This piece pumps oil at 700 bar in a hand tool and is moved 12.5 mm by a lever pin. With the lever shut, and measured from the gland's top face on which the piece must stop, the 6.95 mm pin is 12.3 mm above; as it swings it also shifts 0.4 mm away from the lever's pivot and 1.5 mm toward it. The lever's cheeks are 13.2 mm apart. Below the face, 8 mm bores guide the piece from 0 to 3.5 mm and from 18.5 to 21.5 mm, a seal lies between 23 and 25.6 mm, and the pump chamber, 9 mm wide, ends at 43 mm. A horseshoe collar, 2 mm thick with a 6.9 mm slot, must ride on the piece with its top 16 mm below the face. The push is 3.5 kN, and 4,000 are made a year.

The pin moves on an arc and the plunger must go straight, so the head has a cross slot. It is 7.1 mm wide and lets the pin's centre run 2.4 mm toward the pivot and 0.9 mm away. That covers the arc with at least 0.5 mm to spare at each end.

The rod is 7.96 mm in diameter and 41.5 mm long. Shut, it stops 1.5 mm short of the chamber's end. Fully lifted, it still reaches 3.4 mm past the seal. A groove 6.8 mm in diameter carries the collar; it is the weakest section, at 3,520/36.3 = 97 MPa in direct compression. It lies above the seal at every point of the stroke, so it can't cut it.

Head and rod are one piece of 15.9 x 12.7 mm flat bar in 42CrMo4. The bar's thickness fits between the cheeks as it is. The piece is hardened to 50 HRC for the sliding faces, and the rod is ground.

CAD program (CadQuery, mm):

```python
"""Plunger."""

import math

import cadquery as cq

POST_Z, PUMP_Z = 54.5, 74
PIVOT_Y = 48.8
DRIVE_Y = 44.8
GLAND_TOP = 32.5
BAR_W = 15.875
BAR_T = 12.7
PLUNGER_D = 7.96
PLUNGER_L = 41.5
PLUNGER_HEAD = 20
PLUNGER_ROD = [(PLUNGER_D - 1, -PLUNGER_L), (PLUNGER_D, 1 - PLUNGER_L), (PLUNGER_D, 0)]
PLUNGER_RELIEF, PLUNGER_SLOT, PLUNGER_SLOT_W = (7.4, -2, 2), (-2.4, 0.9), 7.1
GLAND_LIP = 3.5
LEVER_LIFT = math.radians(37)
PUMP_STROKE = (
    (PUMP_Z - POST_Z) * math.sin(LEVER_LIFT)
    + (DRIVE_Y - PIVOT_Y) * math.cos(LEVER_LIFT)
    + PIVOT_Y
    - DRIVE_Y
)
STOP_T = 2
STOP_Z = -GLAND_LIP - PUMP_STROKE - STOP_T
STOP_GROOVE = (6.8, STOP_Z - 0.15, STOP_T + 0.15)


def spun(points):
    """The solid that an outline sweeps about z."""
    half = [(0, points[0][1]), *[(d / 2, z) for d, z in points], (0, points[-1][1])]
    return cq.Workplane("XZ").polyline(half).close().revolve(360, (0, 0, 0), (0, 1, 0))


def ring(inner, outer, z, width):
    return cq.Workplane("XY", origin=(0, 0, z)).circle(outer / 2).circle(inner / 2).extrude(width)


def groove(d, z, width):
    return ring(d, d + 12, z, width)


rod = spun(PLUNGER_ROD).cut(groove(*PLUNGER_RELIEF)).cut(groove(*STOP_GROOVE))
head = cq.Workplane("XY").box(BAR_W, BAR_T, PLUNGER_HEAD, centered=(True, True, False))
slot = (
    cq.Workplane("XZ")
    .center(sum(PLUNGER_SLOT) / 2, DRIVE_Y - GLAND_TOP)
    .slot2D(PLUNGER_SLOT[1] - PLUNGER_SLOT[0] + PLUNGER_SLOT_W, PLUNGER_SLOT_W)
    .extrude(BAR_T, both=True)
)

result = rod.union(head).cut(slot)
```
